- Covers the open side of a robot's upper arm. x runs from the shoulder axis to the elbow axis at x = 350; y is the distance from the forearm's centre plane.
- Casting edge at y = 118, rounded at radius 91 about the shoulder and 83 about the elbow, half-width 78 at the waist, which lies at x = 112 in hollows of radius 300. M4 threads at (-83, 0), (12, ±82), (141, ±70.5), (268, ±73).
- From x = 294 on, and within 81 mm of the elbow axis, the casting itself forms the outside. These sizes hold at y = 118; from there its end faces lean 3° over the cover, 1.4 mm by y = 92.
- Inside: a spinning motor pulley, 52 mm across, at x = 184, ends at y = 96.5.
- Outside: the forearm sweeps past at y = 90. Nothing may stand proud, screws included.
- IP40, flame-retardant, looks matter. It comes off for belt service.
- 400 a year.

Only 6.5 mm lies between the spinning pulley and the passing forearm. I put the outer face at y = 92 with a 2.5 mm wall, which leaves 2 mm on each side.

The screws must sink below that face, down to the casting's edge 26 mm deeper. Seven deep wells, a rounded crown and a thin even wall in one piece point to injection moulding, in ABS V0. Each well is 8 mm wide, enough for an M4 cap head, with a 2.5 mm floor on the casting and 2 mm walls. The well walls run out into the side wall, so that the tool needs no thin blade of steel between the two.

The sides have 2° of draft and follow the casting's waisted outline. The outer edge is rounded at 20 mm. Toward the elbow the cover stops with a 0.5 mm seam before the casting, narrow enough for IP40. Its end leans with the casting's, so it comes off aslant, toward the shoulder.

The part in build123d (millimetres):

```python
"""Upper arm cover."""

import math
from build123d import *

UPPER_ARM = 350
DRAFT = 1.2
COVER_DRAFT = 2
COVER_WALL = 2.5
SEAM = 0.5
UPPER_FACE = 92
UPPER_LAND = 118
UPPER_EDGE = 20
UPPER = [(0, 0, 91), (112, -378, -300), (UPPER_ARM, 0, 83), (112, 378, -300)]
UPPER_BOSS_R = 80
UPPER_COVER_END = 294
UPPER_SCREWS = [(-83, 0), *((x, s * z) for x, z in ((12, 82), (141, 70.5), (268, 73)) for s in (1, -1))]


def polar(radius, degrees):
    return radius * math.cos(math.radians(degrees)), radius * math.sin(math.radians(degrees))


def corners(half_x, half_y, x=0, y=0):
    return [(x + a * half_x, y + b * half_y) for a, b in ((-1, -1), (1, -1), (1, 1), (-1, 1))]


def side(y, way=-1, x=0, z=0):
    """A plane across y; looking to -y, its coordinates are x and z."""
    return Plane((x, y, z), x_dir=(1, 0, 0), z_dir=(0, way, 0))


def outline(circles, inset=0):
    """The face inside arcs on the circles and their common tangents."""
    rounds = [(Vector(x, y), r - inset) for x, y, r in circles]
    if len(rounds) == 1:
        return Face(Wire.make_circle(rounds[0][1], Plane(rounds[0][0])))
    pairs = list(zip(rounds, rounds[1:] + rounds[:1]))
    normals = [math.degrees(math.atan2((b - a).Y, (b - a).X) - math.acos((ra - rb) / (b - a).length)) for (a, ra), (b, rb) in pairs]
    edges = []
    for k, ((a, ra), (b, rb)) in enumerate(pairs):
        turn = (normals[k] - normals[k - 1]) % 360 - 360 * (ra < 0)
        arc = [a + Vector(polar(ra, normals[k - 1] + turn * t)) for t in (0, 0.5, 1)]
        edges += [Edge.make_three_point_arc(*arc), Edge.make_line(arc[2], b + Vector(polar(rb, normals[k])))]
    return Face(Wire(edges))


def disc(radius, x=0, y=0):
    return outline([(x, y, radius)])


def polygon(*points):
    return Face(Wire.make_polygon(points))


def prism(plane, face, depth):
    """A face on a plane, drawn straight along the plane's normal."""
    return Solid.extrude(plane * face, plane.z_dir * depth)


def drafted(plane, face, depth, draft=DRAFT, edge=0):
    """A prism that narrows away from its plane, with its far edge rounded."""
    solid, way = prism(plane, face, depth), plane.z_dir * math.copysign(1, depth)
    walls = [f for f in solid.faces() if abs(f.normal_at().dot(way)) < 0.5]
    solid = solid.draft(walls, Plane(plane.origin, z_dir=way), draft)
    return solid.fillet(edge, solid.faces().sort_by(Axis((0, 0, 0), way))[-1].edges()) if edge else solid


def turned(plane, *profile):
    """A profile of (radius, height) points, revolved about the plane's normal."""
    return Solid.revolve(plane * (Plane.XZ * polygon(*profile)), 360, Axis(plane.origin, plane.z_dir))


def well_r(screw):
    return 0.75 * screw + 1


def wells(plane, points, screw, height):
    """The room for sunk screws; a well's floor lies on the plane."""
    r, hole = well_r(screw), screw / 2 + 0.4
    well = turned(Plane.XY, (0, -1), (hole, -1), (hole + 0.1, COVER_WALL), (r, COVER_WALL), (r + height * 0.02, height), (0, height))
    return [plane.location * Pos(*p) * well for p in points]


def well_walls(plane, points, screw, height, spine):
    """The plastic round the wells, each run out into the side wall, away from the cover's spine."""
    r, walls = well_r(screw) + 2, []
    for x, y in points:
        out = Vector(x - min(max(x, spine[0]), spine[1]), y)
        far = [(*tuple(Vector(x, y) + out.normalized() * 9)[:2], r)] if out.length else []
        walls.append(drafted(plane, outline([(x, y, r), *far]), height, -DRAFT))
    return walls


def upper_crown(inset=0):
    """The rounded side that faces the forearm."""
    return drafted(side(UPPER_LAND), outline(UPPER, inset), UPPER_LAND - UPPER_FACE - inset, COVER_DRAFT, UPPER_EDGE - inset)


def upper_elbow_end(gap):
    """What the casting keeps of that side: the boss about the elbow axis, and all beyond the cover's end."""
    plane = side(UPPER_LAND + 1, -1, UPPER_ARM)
    return drafted(plane, disc(UPPER_BOSS_R + 1 + gap), 40, -3) + drafted(plane, polygon(*corners(100, 120, UPPER_COVER_END - gap - UPPER_ARM + 100)), 40, -3)


def upper_cover_sides():
    land = side(UPPER_LAND)
    return (upper_crown().cut(upper_elbow_end(SEAM), *wells(land, UPPER_SCREWS, 4, 30)),
            upper_crown(COVER_WALL).cut(*well_walls(land, UPPER_SCREWS, 4, 30, (0, UPPER_ARM))))


outside, inside = upper_cover_sides()
with BuildPart() as p:
    add(outside)
    add(inside, mode=Mode.SUBTRACT)

result = p.part
```
